- Closes the emptying port in the side of a robot vacuum's dust bin. The docking station's suction pulls it open from outside; in use the fan's vacuum in the bin holds it shut.
- Port: 18 mm wide and 16 mm high, in a flat ABS wall. All positions are from its centre.
- A raised frame surrounds the port. Its inside runs 11.8 mm to either side, 11.2 mm down and 12.4 mm up.
- A stiff plate, 1 mm thick, will be bonded to the outer face from 9.8 mm below centre to 6.5 mm above.
- Vacuum up to 22 kPa, 6.3 N over the port.
- Opened at each emptying, in fine dust. 200,000 a year.

One sheet of rubber can be both seal and hinge, so there is no pin to clog with dust. EPDM stays supple and, with a primer, bonds to the wall along the top edge.

The sheet overlaps the port by 2 mm at the sides and bottom, which is the sealing land. At the top it runs 3.4 mm past the port to give the bond a strip to hold on. That makes it 22 x 21.4 mm, with a gap inside the frame all round, so that it can swing.

It is 1 mm thick. A sheet that thin could be sucked into an 18 x 16 mm hole by 6.3 N, but the stiff plate spans the port and takes that load. Between the plate's upper edge and the bond, 1.5 mm of bare rubber is left to bend.

The outline is a rectangle with 2 mm corners, die-cut from sheet.

CAD program (build123d, mm):

```python
"""Flap. Bonded along its top edge; the station's suction draws it open.

The port's centre is at x = -25, y = 46, with y up; the face at z = 1 lies on the bin's wall, and z = 0 is the outer face.
"""

from math import radians, sin, tan
from build123d import *

DRAFT = 0.6
ROUND_DRAFT = 0.7
FLAP_PORT = (-34, -16, 38, 54)
FRAMES = {"Z": (Plane.XY, 1), "Y": (Plane.XZ, -1), "X": (Plane.YZ, 1)}


def poly(*corners):
    """A polygon; a third number rounds that corner."""
    ends = []
    for before, corner, after in zip(corners[-1:] + corners, corners, corners[1:] + corners[:1]):
        here, r = Vector(corner[:2]), corner[2] if len(corner) > 2 else 0
        back, on = (Vector(before[:2]) - here).normalized(), (Vector(after[:2]) - here).normalized()
        half = radians(back.get_angle(on)) / 2
        ends.append([here + back * (r / tan(half)), here + (back + on).normalized() * (r / sin(half) - r), here + on * (r / tan(half))] if r else [here])
    arcs = [Edge.make_three_point_arc(*end) for end in ends if len(end) == 3]
    lines = [Edge.make_line(a[-1], b[0]) for a, b in zip(ends, ends[1:] + ends[:1]) if (a[-1] - b[0]).length > 1e-5]
    return outline(lines + arcs)


def outline(edges):
    face = Face(Wire(edges))
    return face if face.normal_at().Z > 0 else -face


def rect(x0, x1, y0, y1, r=0, grow=0):
    (x0, x1), (y0, y1) = sorted((x0, x1)), sorted((y0, y1))
    return poly((x0 - grow, y0 - grow, r), (x1 + grow, y0 - grow, r), (x1 + grow, y1 + grow, r), (x0 - grow, y1 + grow, r))


def prism(sketch, start, end, axis="Z", draft=DRAFT):
    """A sketch drawn from start to end along an axis; it narrows by the draft on its way."""
    frame, way = FRAMES[axis]
    along, solids = Vector(0, 0, way * (end - start)), []
    for face in (face for part in (sketch if isinstance(sketch, list) else [sketch]) for face in part.faces()):
        solid = Solid.extrude(face, along)
        if draft:
            walls = [f for f in solid.faces() if abs(f.normal_at().Z) < 0.5]
            solid = solid.draft(walls, Plane((0, 0, 0), z_dir=along), draft * (ROUND_DRAFT / DRAFT if len(walls) == 1 else 1))
        solids.append(frame.offset(way * start) * solid)
    return solids


def pad(sketch, start, end, axis="Z", draft=DRAFT):
    add(prism(sketch, start, end, axis, draft))


def block(sketch, start, end, axis="Z"):
    pad(sketch, start, end, axis, 0)


x0, x1, z0, z1 = FLAP_PORT
with BuildPart() as flap:
    block(rect(x0 - 2, x1 + 2, z0 - 2, z1 + 3.4, 2), 0, 1)

result = flap.part
```
